This shaft carries the torque of a toy's gearbox out to a leg's crank, and the leg's load back in.

Positions are from the toy's middle plane, outward.
- Inner bearing: plastic, bore 3.15 mm, up to 2.2 mm. A second, identical shaft starts on the far side of the plane, and the two must back each other when both cranks are pressed on.
- Clutch collar and hub: acetal, bores 2.94 mm, pressed on from the inner end, together from 2.4 to 12 mm. The hub needs a stop at 12 mm.
- Outer bearing: plastic, bore 4.15 mm, from 13 to 16.4 mm.
- Crank: acetal, bore 3.94 mm, pressed on from outside, from 16.6 mm to its floor at 22.4 mm.
- Loads: 0.13 N m, and 42 N across the crank at 28.75 mm.
- 120,000 a year, two in each toy.

Bending decides the material. At the outer bearing's end, 42 N × 12.35 mm on a 4 mm section gives 83 MPa. The 3 mm section at the flange has more to bear: the shaft's inner end presses on its bearing with 42 N × 12.35 / 16 = 32 N, and 32 N × 11.6 mm gives about 140 MPa. That is easy for steel and too much for a moulded shaft.

The bores set 3 mm for the inner part and 4 mm for the outer. Between them I put a flange, 6 mm across and 0.8 mm thick, from 12 to 12.8 mm. It stops the hub and stays 0.2 mm clear of the outer bearing.

The shaft starts 0.1 mm from the middle plane, so the two nearly touch and meet when the cranks are pressed on. It ends at 22.4 mm, on the crank's floor. Chamfers of 0.3 mm at both ends lead it into the bores.

Turned from 6 mm bar, almost two thirds of the steel would become chips. At 120,000 a year I have it cold headed from C10C wire: the thin end is extruded and the flange upset.

A smooth shaft isn't safe for 0.13 N m where hub and crank grip it. With 0.06 mm of interference each fit holds about 0.5 N m when new, but tolerances can leave a third of that, and creep of the acetal half of the rest: 0.08 N m. So each seat has a straight knurl of 24 ridges, 0.05 mm high, rolled on after heading: 3.1 mm across from 7 to 11 mm, and 4.1 mm across from 17 to 21.5 mm. Even a third of the interference leaves the ridges sunk to their full height. The hub's bear the most: 0.13 N m puts 85 N on 24 × 4 mm × 0.05 mm = 4.8 mm², or 18 MPa, and acetal yields at about 60 MPa. The crank's knurl passes the outer bearing with only 0.05 mm to spare, so 4.1 mm is its upper limit.

CAD program (FreeCAD, mm):

```python
"""Output shaft. The two shafts meet end to end in the inner bearing, and back each other when both cranks are pressed on together."""

import FreeCAD as App
import Part
from FreeCAD import Vector

OUTPUT, OUTPUT_FLANGE, OUTPUT_END = 3, 6, 4  # the output shaft: under the clutch, at its flange, and under bearing and crank
OUTPUT_X = (0.1, 12, 12.8, 22.4)  # where these begin and end
KNURLS = ((OUTPUT, 7, 11), (OUTPUT_END, 17, 21.5))  # in hub and crank: the shaft's size under the ridges, and where they begin and end
RIDGES, RIDGE_HIGH = 24, 0.05  # of each knurl


def output_profile():
    (start, flange, step, end), edge = OUTPUT_X, 0.3
    return [(0, start), (OUTPUT / 2 - edge, start), (OUTPUT / 2, start + edge), (OUTPUT / 2, flange), (OUTPUT_FLANGE / 2, flange), (OUTPUT_FLANGE / 2, step),
            (OUTPUT_END / 2, step), (OUTPUT_END / 2, end - edge), (OUTPUT_END / 2 - edge, end), (0, end)]


points = [Vector(x, 0, z) for x, z in output_profile()]
shaft = Part.Face(Part.makePolygon(points + points[:1])).revolve(Vector(0, 0, 0), Vector(0, 0, 1), 360)

ridges = []
for d, low, high in KNURLS:  # rolled on after heading
    points = [Vector(d / 2 + x, y, low) for x, y in ((-RIDGE_HIGH, -2 * RIDGE_HIGH), (RIDGE_HIGH, 0), (-RIDGE_HIGH, 2 * RIDGE_HIGH))]
    ridge = Part.Face(Part.makePolygon(points + points[:1])).extrude(Vector(0, 0, high - low))
    ridges += [ridge.rotated(Vector(0, 0, 0), Vector(0, 0, 1), i * 360 / RIDGES) for i in range(RIDGES)]

result = shaft.multiFuse(ridges).removeSplitter()
Part.show(result)
```
